- Turns the torque rod of an aileron or elevator when a servo's link pushes it.
- Rod: 10 mm outside diameter, through the lever's centre.
- A hardened dowel pin, 3 × 20 mm, crosses lever and rod at right angles to the arm, and must hold by its fit.
- The link pivots on a shoulder screw with an M4 thread, 20 mm from the rod's axis and parallel to it.
- Travel: up to ±25°.
- Peak torque: 8 N m, in both directions, with no play allowed.
- Sits inside the wing or boom, out of the rain.
- 96 a year.

At 20 mm, 8 N m is a link force of 400 N. The harder task is the pin. It bears on 5 mm of lever at each side of the rod, at a mean radius of 7.5 mm: 8000 / 15 = 533 N on 3 × 5 mm, or 36 MPa. Aluminium 6061-T6 takes that without the hole wearing oval.

The boss is 20 mm across, so the pin ends flush with it. The lever is 8 mm thick, which leaves 2.5 mm on either side of the pin's hole and leaves 8 mm of length for the M4 thread.

The flat shape is laser-cut, but a laser's edge is no fit for a pin or a rod. In a jig the bore is reamed to 10.03 mm, to slide on the rod, and the cross hole to 2.98 mm, so that the dowel presses in. The arm is 11 mm wide with a round end.

The part in CadQuery (millimetres):

```python
"""Lever."""

import cadquery as cq

ROD_D = 10
SLIP = 0.03
TIGHT = 0.01
LINK_WIDTH = 10
ARM_R = 20
ARM = 8
LEVER_D = 20
LEVER_PIN = 3
LINK_SCREW = 4


def cross_hole(d, length=100):
    return cq.Workplane("YZ").circle(d / 2).extrude(length / 2, both=True)


arm = (
    cq.Workplane("XY")
    .center(0, ARM_R / 2)
    .slot2D(ARM_R + LINK_WIDTH + 1, LINK_WIDTH + 1, 90)
    .extrude(ARM / 2, both=True)
)

lever = (
    cq.Workplane("XY")
    .circle(LEVER_D / 2)
    .extrude(ARM / 2, both=True)
    .union(arm)
    .faces(">Z")
    .workplane(origin=(0, 0, 0))
    .pushPoints([(0, 0)])
    .hole(ROD_D + SLIP)
    .pushPoints([(0, ARM_R)])
    .hole(LINK_SCREW)
    .cut(cross_hole(LEVER_PIN - 2 * TIGHT))
)

result = lever
```
